Behind the door of a small vacuum oven, a plate must close the space between the hot chamber's mouth and the doorway, hiding the insulation. All positions are from the chamber's centre.

1. Doorway: 262 wide, from -130 to +132 in height. The frame behind the plate has an inside bend radius of 1.2 along its sides and top. A sprung catch ball, already fitted 17 mm in front of the plate, stands 4.3 mm out of the doorway's right side at the height of the chamber's centre.
2. Fixing points in that frame: (±91, +123.5), (±122.5, +59), (±122.5, -59), for 3.5 mm tapping screws.
3. Chamber rim: 207 x 213 with 11 mm corners. It stands in front of the plate, which goes in after it. The walls behind the rim are 200.5 x 206.5 and reach 200 °C.
4. A rubber seal, pushed onto the rim once the plate is in, covers 9.5 mm all round the 191 x 197 mouth and ends 2.5 mm in front of the plate. The chamber may be set 2 mm forward or back.
5. No load beyond wiping. 400 needed yearly.

This is a flat cover with no load, so 1.2 mm steel sheet is enough. It is laser-cut and painted with heat-resistant black, because its inner edge lies close to a 200 °C wall.

The hole is 208 x 214 mm, which clears the rim by 0.5 mm a side as the plate passes over it. Behind the rim, that leaves 3.7 mm of air to the hot walls, so the plate never touches them. The seal reaches 1 mm beyond the hole's edge all round and hides the gap.

The outline is 259 x 260 mm. It stays 1.5 mm from the sides and top of the doorway, more than the frame's 1.2 mm bend radius, so the plate lies flat. At the sill, where there is no bend, 0.5 mm is left. The catch ball leaves only 257.7 mm of the doorway's width, so the plate goes in turned by about 10°, right edge first, and swings flat once that edge is behind the ball.

Six 4 mm holes give the 3.5 mm screws a little room to centre the plate on the rim.

The model, in CadQuery:

```python
"""Surround. Its back is at z = 0, and y is the height above the bench: the chamber's centre is at x = 0, y = AXIS_Z."""

import cadquery as cq

T = 1.21
CLEAR = 4
OPENING = 262
HEADER = 331
SILL = 69
SURROUND_INSET = 8.5
SURROUND_SCREWS = [(s * x, z) for s in (-1, 1) for x, z in ((91, HEADER - SURROUND_INSET), *((OPENING / 2 - SURROUND_INSET, z) for z in (140, 258)))]
ROOM_W = 191
ROOM_H = 197
AXIS_Z = 199
RIM_W = 8
MOUTH_R = 3


def arch(width, bottom, top, radius):
    """An upright plate with two round top corners."""
    return (
        cq.Workplane("XY")
        .center(0, (bottom + top) / 2)
        .rect(width, top - bottom)
        .extrude(T)
        .edges("|Z")
        .edges(">Y")
        .fillet(radius)
    )


def rim(beyond):
    """The chamber's mouth, grown by a margin."""
    return (
        cq.Workplane("XY")
        .center(0, AXIS_Z)
        .rect(ROOM_W + 2 * beyond, ROOM_H + 2 * beyond)
        .extrude(T)
        .edges("|Z")
        .fillet(MOUTH_R + beyond)
    )


screws = cq.Workplane("XY").pushPoints(SURROUND_SCREWS).circle(CLEAR / 2).extrude(T)

surround = (
    arch(OPENING - 3, SILL + 0.5, HEADER - 1.5, 2)
    .cut(rim(RIM_W + 0.5))
    .cut(screws)
)

result = surround
```
